Two power devices in a regulator give off 4.1 W together, in still air at 50 °C; their mounting face should stay below 100 °C.

Datum: the middle of that upright face's lower edge, x along it, z up. The devices' M3 screws enter at x 0, z 17 and at x −18.6, z 14.7, and reach 6.0 and 2.8 mm past the face. They are tightened to 0.5 N m. The device tabs are insulated.

The part is carried by two upright pins, 1.3 mm in diameter and knurled to 1.55 mm. They stand at x ±26.8, 2 mm in from the face, and reach 9 mm up from the lower edge. They are to be pressed in. Resin covers the lowest 0.8 mm. Space is 60 mm along x, 14 mm deep from the face and 40 mm high, open at the top. On the side away from the devices a relay stands 14.4 mm from the face, from x −26 to −7 and up to z 13.5, and a transformer 17.3 mm from the face, from x 7.5 to 22.5 and up to z 23.4; the rest of that side is open. We make 20,000 a year.

Still air and 14 mm of depth call for upright fins, so I saw 35 mm lengths from a 6063 extrusion, 57 × 13 mm.

Ten fins give about 0.0113 m² of surface. The relay stands 1.4 mm off the tips of three fins, so I count the 0.0011 m² behind it as lost. At 8 W/m²K, 4.1 W raises the other 0.0102 m² by 50 K, to 100 °C. The face should stay below that, so bare metal would miss, with no margin at all. I therefore have the extrusion black anodised: radiation then adds about 3 W/m²K, and the rise falls to 37 K, to 87 °C. It is anodised in the bar, before sawing and tapping, so only the sawn ends and the screw holes are bare. The eight inner fins taper from 2.2 to 1.0 mm, which leaves gaps of 4.0 mm at the root and 5.2 mm at the tip. Resin closes the gaps at the bottom, so air comes in from the side away from the devices, over and beside the relay and the transformer.

At a pitch of 6.2 mm both screws fall midway between fins, and the longer one can stick out. Their M3 threads go through the 2.3 mm base. That is only 0.77 of a diameter, so the torque must be held.

The pins press into 1.22 mm grooves that run the full length. Each has an open mouth, so the die needs no hollow core, and a bead beside it forms the inner wall.

The part in OpenSCAD (millimetres):

```openscad
// Heat sink, sawn from black anodised extrusion; bare metal would run too hot.

$fn = 96;

SINK_W = 57;
SINK_D = 13;
SINK_H = 35;
SINK_BASE = 2.3;
FINS = 10;
FIN_PITCH = 6.2;
FIN_ROOT = 2.2;
FIN_TIP = 1;
END_FIN = 1.3;
GROOVE_X = 26.8;
GROOVE_Y = -2;
GROOVE_D = 1.22;
BEAD_X = 25.5;
BEAD_Y = -2.7;
BEAD_D = 1.6;
SINK_LIFT = 2;
TAB_SCREW_D = 3;
SCR_HOLE_Z = 19;
DIODE_HOLE_Z = 16.7;
DIODE_X = -3 * FIN_PITCH;
SINK_HOLES = [[0, SCR_HOLE_Z - SINK_LIFT], [DIODE_X, DIODE_HOLE_Z - SINK_LIFT]];
FILLET_R = 0.4;

module fin() {
    polygon([
        [-FIN_ROOT / 2, -SINK_BASE / 2],
        [-FIN_ROOT / 2, -SINK_BASE],
        [-FIN_TIP / 2, -SINK_D],
        [FIN_TIP / 2, -SINK_D],
        [FIN_ROOT / 2, -SINK_BASE],
        [FIN_ROOT / 2, -SINK_BASE / 2]
    ]);
}

module sink_section() {
    difference() {
        union() {
            // round the outer corners
            offset(r = FILLET_R) offset(delta = -FILLET_R) {
                // fillet the fin roots; the grooves relieve those of the end fins
                offset(r = -FILLET_R) offset(delta = FILLET_R) {
                    translate([-SINK_W / 2, -SINK_BASE])
                        square([SINK_W, SINK_BASE]);
                    for (i = [0 : FINS - 3])
                        translate([(i - (FINS - 3) / 2) * FIN_PITCH, 0])
                            fin();
                }
                for (x = [-SINK_W / 2, SINK_W / 2 - END_FIN])
                    translate([x, -SINK_D])
                        square([END_FIN, SINK_D]);
            }
            for (side = [-1, 1])
                translate([side * BEAD_X, BEAD_Y])
                    circle(d = BEAD_D);
        }
        for (side = [-1, 1])
            translate([side * GROOVE_X, GROOVE_Y])
                circle(d = GROOVE_D);
    }
}

difference() {
    linear_extrude(SINK_H)
        sink_section();
    // tapped M3 through the base, between fins; the screws are tightened to 0.5 N m
    for (p = SINK_HOLES)
        translate([p[0], 0, p[1]])
            rotate([90, 0, 0])
                cylinder(d = TAB_SCREW_D, h = 3 * SINK_D, center = true);
}
```
